Small gear shafts in a servo run in seats moulded in glass-filled nylon, which is too soft to carry them directly. One bush design serves all four places.

- Seat: 3.5 mm bore, 2.2 mm deep, closed at the bottom, in a boss 5.6 mm across.
- Shaft: ground steel, 1.99 mm, reaching to within 0.1 to 0.3 mm of the closed end. Running play 0.01 mm.
- The gear's end face runs against the bush, 0.3 mm above the seat's mouth.
- Load: up to 270 N sideways at stall and a third of that in normal work, at 200 rpm; lighter loads at 700 rpm. At one place the end face that runs on the bush belongs to a free gear at about 3,100 rpm, lightly loaded.
- Greased once, for life. It must not turn or creep out.
- Quantity: four per servo, 400,000 a year.

At 270 N a 2 mm shaft would press on bare nylon with over 60 MPa. A bush spreads this over its 3.5 mm outside: 270 / (3.5 x 2.1) = 37 MPa at stall and 12 in normal work. Brass C360 runs well against ground steel with grease, and cuts fast enough for 400,000 a year on an automatic lathe.

The body is 2.1 mm long, 0.1 mm less than the seat's depth, and 3.53 mm across, for a press of 0.03 mm. A knurl on it bites into the nylon, so the bush can't turn. The 0.2 mm bevel at the nose guides it in.

A flange 5.2 mm across and 0.3 mm thick stops it at the right depth, and takes the gear's end face. It stays within the 5.6 mm boss. The body is shorter than the seat so that the flange always lands first. With a body just as long as the seat is deep, the nose would land first in a seat moulded 0.05 mm shallow, and the flange would stand 0.05 mm too far out, toward the gear. The shorter body raises the pressure on the nylon at stall only from 35 to 37 MPa, which is still far below that of the bare shaft.

The 2 mm H7 bore is reamed in the same chucking as the outside, so the two are concentric. A 0.2 mm bevel at the flange leads the shaft in.

CAD program (FreeCAD, mm):

```python
"""Bush."""

import FreeCAD as App
import Part
from FreeCAD import Vector

EDGE_BREAK = 0.2
BORE_D = 2
BUSH_D, BUSH_L, FLANGE_D, FLANGE_H, BUSH_PRESS = 3.5, 2.1, 5.2, 0.3, 0.03  # as turned; the crests of the knurl rise 0.05 more and bite; the nose stays 0.1 clear of the seat's floor


def turned(corners):
    """A half section of (radius, height) corners, revolved about z."""
    points = [Vector(r, 0, z) for r, z in corners]
    section = Part.Face(Part.makePolygon(points + points[:1]))
    return section.revolve(Vector(0, 0, 0), Vector(0, 0, 1), 360)


def bush_outside():
    """Half section from the nose to the flange; the flange's underside is at 0."""
    r = (BUSH_D + BUSH_PRESS) / 2
    return [(r - EDGE_BREAK, -BUSH_L), (r, EDGE_BREAK - BUSH_L), (r, 0), (FLANGE_D / 2, 0), (FLANGE_D / 2, FLANGE_H)]


bush = turned([(BORE_D / 2, -BUSH_L), *bush_outside(), (BORE_D / 2 + EDGE_BREAK, FLANGE_H), (BORE_D / 2, FLANGE_H - EDGE_BREAK)])

result = bush
Part.show(result)
```
